A drone's plastic propeller blades swing on hardened steel bushes, 12 mm across, and need a hard-wearing running face in their eyes. Each eye has a 20 mm bore and is 20 mm high, with a friction washer on each face that must press on the plastic alone. At 4,000 rpm the blade pulls on the bush with about 5.8 kN. The blade swings only when it is stowed or finds its line at start-up, with grease on the bush. Rain and dust get in. With sixteen blades a craft, 1,920 are needed a year.

The load is high and the motion slow, so a hard surface matters more than a bearing alloy. I turn the ferrule from 7075 and hard anodise it all over; the coat is the running face against greased steel.

The bore is 12.1 mm before coating, which leaves running play once the coat has grown. Between the bore's chamfers the pull spreads over 12.1 x 18.8 mm, or 25.5 MPa. Outside it is 19.9 mm before coating. The small gap in the eye fills with epoxy, so the ferrule sits without play and passes the load evenly into the plastic.

At 19.4 mm it is 0.6 mm shorter than the eye is high. Both ends then stay clear of the washers, which set the blade's friction on the plastic faces. Outer edges have a 0.3 mm chamfer, so the ferrule enters without scraping off the adhesive. The bore's two edges have the same chamfer, turned before coating, because on a sharp edge a hard coat chips and sheds grit into the grease. That takes 0.6 mm off the running face's length, and adds only 3% to the pressure.

The model, in FreeCAD:

```python
"""Blade ferrule. Bonded with epoxy, it fills the eye without play and turns, greased, on the bush."""

import FreeCAD as App
import Part
from FreeCAD import Vector

EYE_T = 20
BLADE_BUSH_D = 12
EYE_BORE = 20
FERRULE_L = EYE_T - 0.6
FERRULE_D, FERRULE_BORE = EYE_BORE - 0.1, BLADE_BUSH_D + 0.1  # before anodising
BLADE_BUSH_EDGE = 0.3
outer = FERRULE_D
bore = FERRULE_BORE
length = FERRULE_L

bush = Part.makeCylinder(outer / 2, length)
bush = bush.cut(Part.makeCylinder(bore / 2, length))
rims = [e for e in bush.Edges if isinstance(e.Curve, Part.Circle)]
bush = bush.makeChamfer(BLADE_BUSH_EDGE, rims)  # the bore's edges too: a hard coat chips on sharp ones

result = bush
Part.show(result)
```
